The hub of a crop-spraying drone needs a light cover against mist, dust and sun; 200 are made a year. Heights count from the arms' axis. The hub's twelve-sided top plate ends 23 mm up and reaches 177 mm toward each of six arms and 169 mm between them. The arms are 30 mm tubes, 60° apart. A flight controller, 60 x 60 x 40 mm, sits on the plate at the rear, centred 132 mm out. Between the arms stand six blocks, 14 mm wide, 7 mm anticlockwise of the middle. Their outer faces lean in 3° toward the top and have M2.5 threads 10 mm below the axis, 174 mm out. A 12 mm status lamp looks out at the front, between two arms, 10 mm clockwise of the middle and 5 mm below the axis. The cover lifts off upward.

A large, thin shell at 200 a year suits vacuum forming over a single mould: ABS, 1.2 mm, painted. The skirt follows the plate's twelve sides and leans 3°, which frees it from the mould and matches the blocks.

It runs from 22 mm below the arm axis to eaves 50 mm above. The roof rises to 110 mm and stays high toward the rear, where it clears the flight controller. Edges are rounded by 4 mm, and two shallow scoops shape the flanks.

Six arches, 33 mm wide and open at the rim, let the cover drop over the arms with 1.5 mm around the upper half of each tube. At each block the skirt steps out 1.2 mm in an 18 mm rib. The block's face fits into its hollow, and a 2.9 mm hole takes the screw. The lamp has a 12 mm hole in the front face.

The model, in build123d:

```python
"""Canopy."""

import functools
import math
from build123d import *

def sind(angle):
    return math.sin(math.radians(angle))


def cosd(angle):
    return math.cos(math.radians(angle))


def tand(angle):
    return math.tan(math.radians(angle))


def polar(radius, angle, aside=0):
    """The point so far out along a bearing, and so far anticlockwise of it."""
    return (radius * cosd(angle) - aside * sind(angle), radius * sind(angle) + aside * cosd(angle))


UP = (Align.CENTER, Align.CENTER, Align.MIN)
ARMS = range(0, 360, 60)
BAYS = range(30, 360, 60)  # between the arms
FRONT = 270
CANOPY_WALL, CANOPY_ROUND, CANOPY_DRAFT = 1.2, 4, 3
CANOPY_RIM, CANOPY_TRIM, CANOPY_EAVE, CANOPY_TOP = -22, 10, 50, 110
CANOPY_ARM_FACE, CANOPY_LONG_FACE = 180, 171  # at the eaves
CANOPY_ROOF = {210: 24, 240: 29, 270: 29, 300: 29, 330: 24, 60: 52, 120: 52}  # bearing: slope of its facet
SPINE = ((-200, 63), (-14, 101), (100, CANOPY_TOP), (143, 91))  # y, z from nose to tail
SPINE_CROWN = 400
SCOOP_X, SCOOP_Y, SCOOP_Z, SCOOP_R, SCOOP_SLOPE, SCOOP_FLOOR, SCOOP_BLEND = 84, 105, 61, 875, 49, 6.5, 8
ARCH_W = 33
RIB_W, RIB_TOP, RIB_PROUD, RIB_ASIDE, RIB_CORNER, RIB_FLANK = 18, 28, CANOPY_WALL, 7, 2.5, 50
CANOPY_SCREW_CLEAR = 2.9
CANOPY_SCREW_Z = -10
LAMP_HOLE_D, LAMP_HOLE_ASIDE, LAMP_HOLE_Z = 12, -10, -5


def face_reach(bearing, arm_face, long_face):
    return long_face if bearing % 60 else arm_face


def slope_plane(bearing, reach, z, slope, inset=0):
    """A face that looks out along the bearing and up, through a line so far out and so high."""
    normal = Vector(*polar(sind(slope), bearing), cosd(slope))
    return Plane(Vector(*polar(reach, bearing), z) - normal * inset, z_dir=normal)


def creases(solid):
    """The edges at which two faces meet at an angle."""
    sides = {}
    for face in solid.faces():
        for edge in face.edges():
            sides.setdefault(edge, []).append(face)
    return [e for e, faces in sides.items() if len(faces) == 2 and faces[0].normal_at(e @ 0.5).get_angle(faces[1].normal_at(e @ 0.5)) > 1]


def skirt_reach(z):
    """How far out the long faces of the skirt stand at a height over the arm axis."""
    return CANOPY_LONG_FACE + (CANOPY_EAVE - z) * tand(CANOPY_DRAFT)


def rib_plane(proud):
    """On the rib of the face that looks along +X, at its screw."""
    normal = Vector(cosd(CANOPY_DRAFT), 0, sind(CANOPY_DRAFT))
    return Plane(Vector(skirt_reach(CANOPY_SCREW_Z), RIB_ASIDE, CANOPY_SCREW_Z) + normal * proud, x_dir=(0, 1, 0), z_dir=normal)


@functools.cache
def canopy_form(inset):
    """The canopy as a solid, with the skirt that is trimmed off, its faces moved in by inset."""
    crown, low = Axis((0, 0, CANOPY_TOP - SPINE_CROWN), (0, 1, 0)), CANOPY_RIM - CANOPY_TRIM
    back = Edge.make_three_point_arc(*SPINE[:3])
    tail = Edge.make_tangent_arc(back @ 1, back % 1, SPINE[3])
    back_points, tail_points = ([arc @ t + (arc % t).rotate(Axis.Z, -90) * inset for t in (0, 0.5, 1)] for arc in (back, tail))
    foot = tail_points[2] + (tail % 1) * 180
    with BuildSketch(Plane.YZ) as spine:
        with BuildLine():
            ThreePointArc(*back_points)
            ThreePointArc(*tail_points)
            Polyline(tail_points[2], foot, (foot.X, -100), (back_points[0].X, -100), back_points[0])
        make_face()
    with BuildPart(mode=Mode.PRIVATE) as scoop:
        base = SCOOP_R + inset / sind(SCOOP_SLOPE) - 30 / tand(SCOOP_SLOPE)
        with Locations((SCOOP_X + SCOOP_R, SCOOP_Y, SCOOP_Z - 30)):
            Cone(base, base + 90 / tand(SCOOP_SLOPE), 90, align=UP)
        split(bisect_by=Plane.YZ.offset(CANOPY_ARM_FACE + 40), keep=Keep.BOTTOM)
        split(bisect_by=slope_plane(0, CANOPY_ARM_FACE, CANOPY_EAVE - 1, SCOOP_FLOOR, inset))
        fillet([e for e in scoop.edges() if e.center().Z < SCOOP_Z + 10 and e.geom_type != GeomType.LINE and e.center().X < CANOPY_ARM_FACE], SCOOP_BLEND + inset)
    with BuildPart(mode=Mode.PRIVATE) as rib:
        less = inset * tand(RIB_FLANK / 2)
        with BuildSketch(rib_plane(RIB_PROUD - inset)):
            with Locations((0, RIB_TOP - CANOPY_SCREW_Z - less)):
                RectangleRounded(RIB_W - 2 * less, 100, RIB_CORNER - less, align=(Align.CENTER, Align.MAX))
        extrude(amount=-3 * RIB_PROUD, taper=RIB_FLANK - 90)
    with BuildPart(mode=Mode.PRIVATE) as form:
        with Locations((0, 0, low - 5)):
            Box(3 * CANOPY_ARM_FACE, 3 * CANOPY_ARM_FACE, 2 * CANOPY_TOP, align=UP)
        for a in range(0, 360, 30):
            split(bisect_by=slope_plane(a, face_reach(a, CANOPY_ARM_FACE, CANOPY_LONG_FACE), CANOPY_EAVE, 90 - CANOPY_DRAFT, inset), keep=Keep.BOTTOM)
        for a, slope in CANOPY_ROOF.items():
            split(bisect_by=slope_plane(a, face_reach(a, CANOPY_ARM_FACE, CANOPY_LONG_FACE), CANOPY_EAVE, slope, inset), keep=Keep.BOTTOM)
        revolve(spine.sketch.rotate(crown, -45), crown, 90, mode=Mode.INTERSECT)
        add([scoop.part, scoop.part.mirror(Plane.YZ)], mode=Mode.SUBTRACT)
        fillet([e for e in creases(form.part) if e.center().Z > low], CANOPY_ROUND - inset)
        add([rib.part.rotate(Axis.Z, a) for a in BAYS])
        split(bisect_by=Plane.XY.offset(low))
    return form.part


CANOPY_HOLES = [(Rot(0, 0, a) * rib_plane(RIB_PROUD).location, CANOPY_SCREW_CLEAR) for a in BAYS]
LAMP_HOLE = (Rot(0, 0, FRONT) * rib_plane(0).location * Pos(LAMP_HOLE_ASIDE - RIB_ASIDE, LAMP_HOLE_Z - CANOPY_SCREW_Z, 0), LAMP_HOLE_D)

with BuildPart() as canopy:
    add(canopy_form(0))
    split(bisect_by=Plane.XY.offset(CANOPY_RIM))
    add(canopy_form(CANOPY_WALL), mode=Mode.SUBTRACT)
    for a in ARMS:
        with BuildSketch(Plane((*polar(CANOPY_ARM_FACE, a), 0), x_dir=(*polar(1, a + 90), 0), z_dir=(*polar(1, a), 0))):
            with Locations((0, CANOPY_RIM)):
                SlotCenterToCenter(-2 * CANOPY_RIM, ARCH_W, rotation=90)
        extrude(amount=8, both=True, mode=Mode.SUBTRACT)
    for place, d in [*CANOPY_HOLES, LAMP_HOLE]:
        with Locations(place):
            Cylinder(d / 2, 8, mode=Mode.SUBTRACT)

result = canopy.part
```
